A toy gun barrel that shoots gel beads ends in a blue cap, which also keeps the inner tube from sliding out.

Datum: the front end of the tube, on its axis.

- The tube is 10 mm outside and 7.5 mm inside. Beads leave it and must not touch the cap.
- Round the tube is a white shroud, about 17 mm wide and high. Its end is cut at 30 degrees to square, top foremost; on the axis it lies 7 mm behind the tube's end. A wall 1.3 mm thick closes this end, with a 10.1 mm hole for the tube.
- The shroud is split down its middle and must open again for repair.
- Nothing may stand more than 12 mm ahead of the tube's end.
- A child may lift or press the toy here with 15 N.
- Yearly: 100,000.

The cap slides over the 7 mm of tube that stands out of the shroud. The tube has 0.03 mm of play all round in it, so the stiff cement takes the 15 N first. At the cap's front, 15.5 mm ahead of the joint, that makes 15 x 15.5 = 233 N mm; over the cemented half ring's section modulus of about 130 mm³ it is 1.8 MPa, which a sound joint in ABS carries. If the cement cracks, the tube takes the load, but nothing then keeps cap and tube from sliding out. The first 3 mm behind the tube's end fit closely, at 10.06 mm. A shoulder there stops the tube.

Ahead of the shoulder the hole is 8.3 mm and widens slightly to the front, 0.4 mm clear of the tube's bore all round, so a bead doesn't brush it. The cap ends 8.5 mm ahead of the tube at its top.

The back is cut to the shroud's slope and the front is nearly parallel to it. The faceted outside is about 14 mm wide, a little inside the shroud, so a small mismatch doesn't show. The thinnest wall round the tube is about 1.4 mm.

It is blue ABS, moulded with the pull along the bore, so both holes need no slides. Cement holds it to one half of the shroud only, and the other half still comes off.

The part in CadQuery (millimetres):

```python
"""Muzzle cap. X runs to the rear, y to the toy's right, z up; the front end of the tube, on its axis, lies at (-77, 0, 116)."""

import math
import cadquery as cq

SIDES = (1, -1)
DRAFT = 1
GLUE_GAP = 0.06  # what the close hole is larger than the tube, which isn't cemented
SMALL_BLEND = 1.2
BARREL_Z = 116
MUZZLE_FACETS = [((-85, 0, 122.8), (-0.04, 0, 1)), ((-83, 6.6, 116.3), (-0.05, 1, 0.45)), ((-83, 6.6, 116.3), (-0.05, 1, -0.25)), ((-77, 0, 108.4), (-0.03, 0, -1)), ((-85.5, 0, 122.8), (-0.89, 0, -0.46)),
                 ((-75.05, 0, 124.7), (0.87, 0, 0.5))]
BORE_D, TUBE_D, TUBE_X = 7.5, 10, -77  # the trade's bore for gel beads, which swell to 7.3


def cut_back(body, facets):
    """The body cut back to its facets; a facet that faces sideways is cut on both sides."""
    for (px, py, pz), (nx, ny, nz) in facets:
        for side in SIDES if ny > 0 else (1,):
            plane = cq.Plane(origin=(px, side * py, pz), normal=(nx, side * ny, nz))
            body = body.cut(cq.Workplane(plane).rect(200, 200).extrude(60))
    return body


# the faceted block, with the long edges between its facets blended
block = cq.Workplane("XY").box(40, 24, 30).translate((-75, 0, 115))
cap = cut_back(block, MUZZLE_FACETS[:-2])
cap = cap.edges("not(<X or >X)").fillet(SMALL_BLEND)

# the slanting ends
cap = cut_back(cap, MUZZLE_FACETS[-2:])

# the bore, the close hole for the tube and its drafted mouth, as (x, r)
slope = math.tan(math.radians(DRAFT))
bore_r = (BORE_D + 0.8) / 2
close_r = (TUBE_D + GLUE_GAP) / 2
mouth_r = (TUBE_D + 0.1) / 2
front, step, rear = -95, TUBE_X + 3, -60
bores = (
    cq.Workplane("XY", origin=(0, 0, BARREL_Z))
    .polyline([
        (front, 0),
        (front, bore_r + (TUBE_X - front) * slope),
        (TUBE_X, bore_r),
        (TUBE_X, close_r),
        (step, close_r),
        (step, mouth_r),
        (rear, mouth_r + (rear - step) * slope),
        (rear, 0),
    ])
    .close()
    .revolve(360, (0, 0, 0), (1, 0, 0))
)

result = cap.cut(bores)
```
